- Two of these upright beams join a drone's firewall to the frame ahead of it and hold the engine's overhang; 80 a year, left and right alike.
- Datum, mm: y aft, z up from the ground. The beam stands at x 36 from the centre plane.
- Frame ahead: rear face at y 272, 4 thick. Firewall: front face at y 384, 6 thick.
- Both have sockets a little over 4 wide and 20.2 high at z 322 and 372.
- Room: z 285 to 420.
- One of the two carries a 110 g ignition unit on its side: 44 high, 70 long, 26 deep, centred at y 311, z 335, held by a 20 mm strap.
- Load on each beam: 55 N of forward thrust, and 32 N of engine weight at 3 g acting at y 530.
- Petrol and damp may reach it.

The sockets call for a flat board 4 mm thick, so I laser-cut it from aircraft plywood and varnish it. Body and tongues are one piece: 4 mm tongues in front and 6 mm ones behind, each ending flush.

The engine's weight bends the beam by 32 N x 258 mm = 8 N m at its front end. The two tongues there stand 50 mm apart, so they see about 165 N each as a couple. The board is 96 mm high, from z 300 to 396, which covers both tongues with a shoulder above and below. Stress at the strap slots is only about 1.3 MPa, so the glued joints decide, not the board.

Two slots of 22 x 3 mm, just above and below the ignition unit, take its strap. Both beams have them, so one drawing serves left and right.

The model, in build123d:

```python
"""Engine bearer, drawn flat: X is the drone's y, Y is its z, and Z = 0 is the middle of the board's thickness."""

from build123d import *

PLY = 4
THICK_PLY = 6
TENON = 20
POD_TAIL = 390
REAR_FRAME = 268
FIREWALL = POD_TAIL - THICK_PLY
BEARER_Z = (300, 396)
BEARER_TENONS = (322, 372)
IGNITION, IGNITION_AT = (44, 70, 26), (311, 335)  # the ignition unit's height, length and depth; y and z of its middle
STRAP_WIDTH = 20
STRAP_THICK = 1


def strap_slots(width, y):
    return [(side * (width + STRAP_THICK + 2) / 2, y, STRAP_THICK + 2, STRAP_WIDTH + 2) for side in (1, -1)]


front, (low, high) = REAR_FRAME + PLY, BEARER_Z
with BuildPart() as bearer:
    with BuildSketch():
        Polygon((front, low), (FIREWALL, low), (FIREWALL, high), (front, high), align=None)
        with Locations(*[(front, z) for z in BEARER_TENONS]):
            Rectangle(2 * PLY, TENON)
        with Locations(*[(FIREWALL, z) for z in BEARER_TENONS]):
            Rectangle(2 * THICK_PLY, TENON)
        for z, y, wide, long in strap_slots(IGNITION[0], IGNITION_AT[0]):
            with Locations((y, IGNITION_AT[1] + z)):
                Rectangle(long, wide, mode=Mode.SUBTRACT)
    extrude(amount=PLY / 2, both=True)

result = bearer.part
```
